Needed: 20,000 a year of the plate that closes a servo motor's housing, fixes the rear bearing and carries the encoder. Datum: housing's rear face, z rearward; angles seen from behind, from the right.

- Housing: bore 57 H7, sealed; M2.5 threads on 61.5 mm at 58, 122, 238, 302°.
- Cover: front face at z = 5, bore 54 H7, 4.3 mm deep, sealed; M2.5 screws on 63 mm at ±32 and 180 ±32°.
- Bearing 12 x 28 x 8, z = -0.5 to 7.5, fixed both ways: 27 to 207 N rearward, 53 N radial, and jolts forward.
- Encoder: seat at z = 9, pilot 22.96 mm, M2.5 screws on 43 mm at 60 and 240°.
- Two M3 earth points on 43 mm at 180 and 300°.
- A socket, 4.6 x 12.6 mm, passes through at radius 21.2 mm, 343°, long side tangential, in a rubber bushing.
- A circuit board ends at z = -7.2, and its live pins, 25.2 mm from the axis, at z = -6.7. They carry 300 V and need 2.4 mm of air to any metal of the casing.
- Outline: 60 mm square, corners free beyond 20 mm. 115 °C.

Many features sit on a short disc, so it is die-cast in A380, then turned from both sides and drilled. A spigot on each face centres housing and cover, each with a groove for a 1 mm O-ring.

The bearing's seat is 28.02 mm, with room for retaining compound. The 207 N push goes into a 1.5 mm thick shoulder behind the bearing, and a circlip in a groove in front takes jolts the other way. The seat's corner is only R0.2, so the bearing lies flat on the shoulder. The 23 mm hole through the shoulder also pilots the encoder.

Between hub and spigot the die cores out a pocket and leaves a 2.5 mm web. Ribs 5.5 mm wide cross it under the encoder's screws and the earth points, which gives those threads 7 mm of metal. The slot leaves 0.75 mm round the socket for its bushing.

The model, in CadQuery:

```python
"""Rear shield."""

import math
import cadquery as cq

FRAME = 60
LOBE_WIDTH, LOBE_RADIUS, FLUTE_RADIUS = 40, 3, 3.5
FLANGE_THICK = 9
HOUSING_LENGTH = 84
SHIELD_THICK = 5
SHIELD_AT = FLANGE_THICK + HOUSING_LENGTH
DRAFT = 1  # on the outside of the castings
CORE_DRAFT = 3
CAST_FILLET = 0.8
LEAD_IN = 0.4
LOBE_ANGLE = 32
CASE_SCREW_CIRCLE, COVER_SCREW_CIRCLE = 61.5, 63
COVER_SCREW_ANGLES = [side + way * LOBE_ANGLE for side in (0, 180) for way in (-1, 1)]
SHIELD_SCREW_ANGLES = [angle + 90 for angle in COVER_SCREW_ANGLES]
SHIELD_SINK_D, SHIELD_SINK_DEEP = 5, 2.7
CLEARANCE_HOLE = {2.5: 2.9, 3: 3.4}
REAR_BORE = 57
COVER_BORE = 54
SPIGOT_PLAY, SPIGOT_LONG = 0.04, 4
GROOVE_DEEP = 0.78
GROOVE_WIDE = 1.3
GROOVE_FROM_FACE = 1.3
SHIELD_INSIDE = 51
REAR_BEARING = (12, 28, 8)
BOND_PLAY = 0.02
REAR_BEARING_AT = 92.5
REAR_BEARING_END = REAR_BEARING_AT + REAR_BEARING[2]
REAR_HUB_D, REAR_SHOULDER_HOLE = 34, 23
SEAT_FILLET = 0.2  # clears the corner of the fixed bearing, so that its face lies on the shoulder
SHIELD_WEB, SHIELD_BOSS_WIDE, SHIELD_BOSS_HIGH, SHIELD_RIB_ANGLE = 2.5, 5.5, 4.5, 120
BORE_CLIP_GROOVE_D = 29.4
BORE_CLIP_GROOVE_WIDE = 1.3
TEETH = 9
TOOTH_PITCH = 360 / TEETH
DOWEL_ANGLE = 270
PIN_ANGLE = 7
TOOTH_ANGLES = [(DOWEL_ANGLE + (k + 1) * TOOTH_PITCH) % 360 for k in range(TEETH)]
PIN_ANGLES = [TOOTH_ANGLES[0] + k * TOOTH_PITCH + way * PIN_ANGLE for k in range(TEETH) for way in (-1, 1)]
PHASE_RADIUS = 21.2
PHASE_ANGLE = PIN_ANGLES[2]
PHASE_SOCKET = (4.6, 12.6)
PHASE_SOCKET_CORNER = 0.75
SLOT_PLAY = 0.75
BOSS_CIRCLE, ENCODER_SCREW_ANGLES, EARTH_ANGLE, SCREEN_ANGLE = 43, [60, 240], 300, 180
LUG_ANGLES = [EARTH_ANGLE, SCREEN_ANGLE]


def lean(length, angle):
    return length * math.tan(math.radians(angle))


def polar(radius, angle):
    return radius * math.cos(math.radians(angle)), radius * math.sin(math.radians(angle))


def circle_of(diameter, angles):
    return [polar(diameter / 2, angle) for angle in angles]


def revolved(*corners):
    """A half section turned about z, from corners (diameter, z)."""
    points = [(d / 2, z) for d, z in corners]
    return cq.Workplane("XZ").polyline(points).close().revolve(360, (0, 0, 0), (0, 1, 0))


def frame_section():
    """The fluted square of housing, shield and cover."""
    return (
        cq.Sketch()
        .rect(FRAME, LOBE_WIDTH)
        .rect(LOBE_WIDTH, FRAME)
        .clean()
        .vertices("not(<X or >X or <Y or >Y)")
        .fillet(FLUTE_RADIUS)
        .reset()
        .vertices("<X or >X or <Y or >Y")
        .fillet(LOBE_RADIUS)
        .reset()
    )


def spigot_side(bore, face, way):
    """Corners of a spigot with its O-ring groove, from the face that it stands on to its end."""
    d = bore - SPIGOT_PLAY
    root, near, far = d - 2 * GROOVE_DEEP, GROOVE_FROM_FACE, GROOVE_FROM_FACE + GROOVE_WIDE
    steps = [(d, 0), (d, near), (root, near), (root, far), (d, far), (d, SPIGOT_LONG - LEAD_IN), (d - 2 * LEAD_IN, SPIGOT_LONG)]
    return [(diameter, face + way * z) for diameter, z in steps]


def cored_ring(inner, outer, floor, rim, ribs, rib_thick, rib_top):
    """The room that a die's core leaves between hub and spigot, less the ribs that cross it."""
    slope = 2 * lean(floor - rim, CORE_DRAFT)
    room = revolved((inner, rim), (inner + slope, floor), (outer - slope, floor), (outer, rim))
    rib = (
        cq.Workplane("XY", origin=((inner + outer) / 4, 0, rib_top))
        .rect((outer - inner) / 2 + 2, rib_thick)
        .extrude(floor - rib_top + 1, taper=-CORE_DRAFT)
    )
    for angle in ribs:
        room = room.cut(rib.rotate((0, 0, 0), (0, 0, 1), angle))
    # the edges of the floor and the upright corners between the ribs
    return room.edges().filter(lambda edge: edge.Center().z > rib_top + 1).fillet(CAST_FILLET)


def phase_slot(z):
    """The slot through which the phase socket passes the shield, from its outline at z."""
    width, height = (size + 2 * SLOT_PLAY for size in PHASE_SOCKET)
    outline = cq.Sketch().rect(width, height).vertices().fillet(PHASE_SOCKET_CORNER + SLOT_PLAY).reset()
    plane = cq.Plane(
        origin=(*polar(PHASE_RADIUS, PHASE_ANGLE), z),
        xDir=(*polar(1, PHASE_ANGLE), 0),
        normal=(0, 0, -1),
    )
    return cq.Workplane(plane).placeSketch(outline).extrude(SHIELD_WEB + CAST_FILLET, taper=CORE_DRAFT)


def shield_pocket():
    web, bosses = SHIELD_THICK + SPIGOT_LONG - SHIELD_WEB, [*ENCODER_SCREW_ANGLES, *LUG_ANGLES, SHIELD_RIB_ANGLE]
    return cored_ring(REAR_HUB_D, SHIELD_INSIDE, web, -SPIGOT_LONG, bosses, SHIELD_BOSS_WIDE, web - SHIELD_BOSS_HIGH)


back, seat = SHIELD_THICK + SPIGOT_LONG, REAR_BEARING[1] + BOND_PLAY
nose, clip, shoulder = -SPIGOT_LONG, REAR_BEARING_AT - SHIELD_AT, REAR_BEARING_END - SHIELD_AT

# seat of the fixed bearing, with its circlip groove and the encoder's pilot bore
bearing_seat = (
    revolved(
        (0, nose), (seat + 2 * LEAD_IN, nose), (seat, nose + LEAD_IN), (seat, clip - BORE_CLIP_GROOVE_WIDE),
        (BORE_CLIP_GROOVE_D, clip - BORE_CLIP_GROOVE_WIDE), (BORE_CLIP_GROOVE_D, clip), (seat, clip), (seat, shoulder),
        (REAR_SHOULDER_HOLE, shoulder), (REAR_SHOULDER_HOLE, back - LEAD_IN), (REAR_SHOULDER_HOLE + 2 * LEAD_IN, back), (0, back),
    )
    .edges("%CIRCLE")
    .filter(lambda edge: abs(edge.Center().z - shoulder) < 0.01 and edge.radius() > seat / 2 - 0.01)
    .fillet(SEAT_FILLET)
)

shield = (
    cq.Workplane("XY")
    .placeSketch(frame_section())
    .extrude(SHIELD_THICK, taper=DRAFT)
    # a spigot for the housing and one for the cover, hollow behind the board
    .union(revolved((0, 0), *spigot_side(REAR_BORE, 0, -1), (0, nose)))
    .union(revolved((0, SHIELD_THICK), *spigot_side(COVER_BORE, SHIELD_THICK, 1), (0, back)))
    .cut(shield_pocket())
    .cut(bearing_seat)
    .cut(phase_slot(back))
)

shield = (
    shield.copyWorkplane(cq.Workplane("XY", origin=(0, 0, SHIELD_THICK)))
    .pushPoints(circle_of(CASE_SCREW_CIRCLE, SHIELD_SCREW_ANGLES))
    .cboreHole(CLEARANCE_HOLE[2.5], SHIELD_SINK_D, SHIELD_SINK_DEEP)
)
shield = (
    shield.copyWorkplane(cq.Workplane("XY", origin=(0, 0, back)))
    .pushPoints(circle_of(COVER_SCREW_CIRCLE, COVER_SCREW_ANGLES) + circle_of(BOSS_CIRCLE, ENCODER_SCREW_ANGLES))
    .hole(2.5)  # M2.5
)
shield = (
    shield.copyWorkplane(cq.Workplane("XY", origin=(0, 0, back)))
    .pushPoints(circle_of(BOSS_CIRCLE, LUG_ANGLES))
    .hole(3)  # M3 for earth and screen
)

result = shield
```
